- Hinge pin for the upper end of a suspension strut, standing out from a plastic chassis wall.
- Datum: the wall's outer face, positive outward.
- Seat: round, 5.97 mm, in a boss on the wall. It opens at 11.95 and its full diameter ends at −5.
- Strut lug: 6.4 mm thick, centred at 15.5, with a 5 mm hole. It turns under 2° and needs 0.15 mm of play on each side.
- Outer retainer: washer 9 × 0.8 mm under an M3 × 6 screw.
- Loads: 30 N across the pin at the lug, or 11 N along the pin's direction, applied to the strut 65 mm below it.
- Unlubricated, indoors, 40 needed yearly.

The lug sits 15.5 mm outside the wall, so the pin works as a cantilever. A long root lets steel carry the bending instead of the plastic boss. The root is 6 mm across and 17.15 mm long, and reaches 5 mm into the wall. At the wall's face it is solid: 30 × 15.5 / 21.2 mm³ = 22 MPa. The side load gives 11 × 65 / 10.3 mm³ = 69 MPa in the drilled shank, low for stainless 303.

The pin is turned from bar, and its root is knurled for the press fit. The root stands 0.2 mm proud of the boss, so the lug runs against a steel shoulder.

The 4.95 mm shank gives 0.05 mm of play in the eye. It is 6.7 mm long, 0.3 mm more than the lug, so the washer tightens on the pin's end and leaves the lug free. The M3 thread is 7.5 mm deep.

The model, in build123d:

```python
"""Strut pin. WALL_OUT, STRUT_Y and the places worked out from them count from the robot's middle plane, 30 inside the wall's outer face."""

import math
from build123d import *

DRILL_POINT = 0.3  # of its diameter, at 118 degrees
WALL_OUT, WALL_T = 30, 8
PIN_ROOT = 6
STUD_TAP, STUD_DRILL, STUD_CENTRE, STUD_CHAMFER, STUD_EDGE = 7.5, 9, 3.3, 0.3, 0.1  # M3 in the free end: depths of thread and drill, its mouth; chamfers
END_PLAY = 0.15  # on each side of the strut's lug
STRUT_Y = 45.5
PIN_SKIN = 3
EYE_D = 5
EYE_PLAY = 0.05
EYE_T = 6.4
JOURNAL_IN, JOURNAL_OUT = STRUT_Y - EYE_T / 2 - END_PLAY, STRUT_Y + EYE_T / 2 + END_PLAY
PIN_FLOOR = WALL_OUT - WALL_T + PIN_SKIN
STRUT_PIN = (EYE_D - EYE_PLAY, JOURNAL_OUT - JOURNAL_IN, PIN_ROOT, JOURNAL_IN - PIN_FLOOR)


def stud(d, length, root, root_length):
    """z = 0 is the shoulder, 12.15 outside the wall's face. The knurled root, toward -z, is pressed in until the shoulder stands 0.2 proud of the boss; the screw's washer seats on the shank's end"""
    r, big, cone = d / 2, root / 2, math.tan(math.radians(30))
    with BuildPart() as part:
        with BuildSketch(Plane.XZ):
            Polygon((0, -root_length), (big - STUD_CHAMFER, -root_length), (big, STUD_CHAMFER - root_length), (big, -STUD_EDGE), (big - STUD_EDGE, 0), (r, 0),
                    (r, length - STUD_CHAMFER), (r - STUD_CHAMFER, length), (STUD_CENTRE / 2, length), (1.5, length - (STUD_CENTRE / 2 - 1.5) / cone),
                    (1.5, length - STUD_TAP), (1.25, length - STUD_TAP), (1.25, length - STUD_DRILL), (0, length - STUD_DRILL - 2.5 * DRILL_POINT), align=None)
        revolve(axis=Axis.Z)
    return part.part


result = stud(*STRUT_PIN)
```
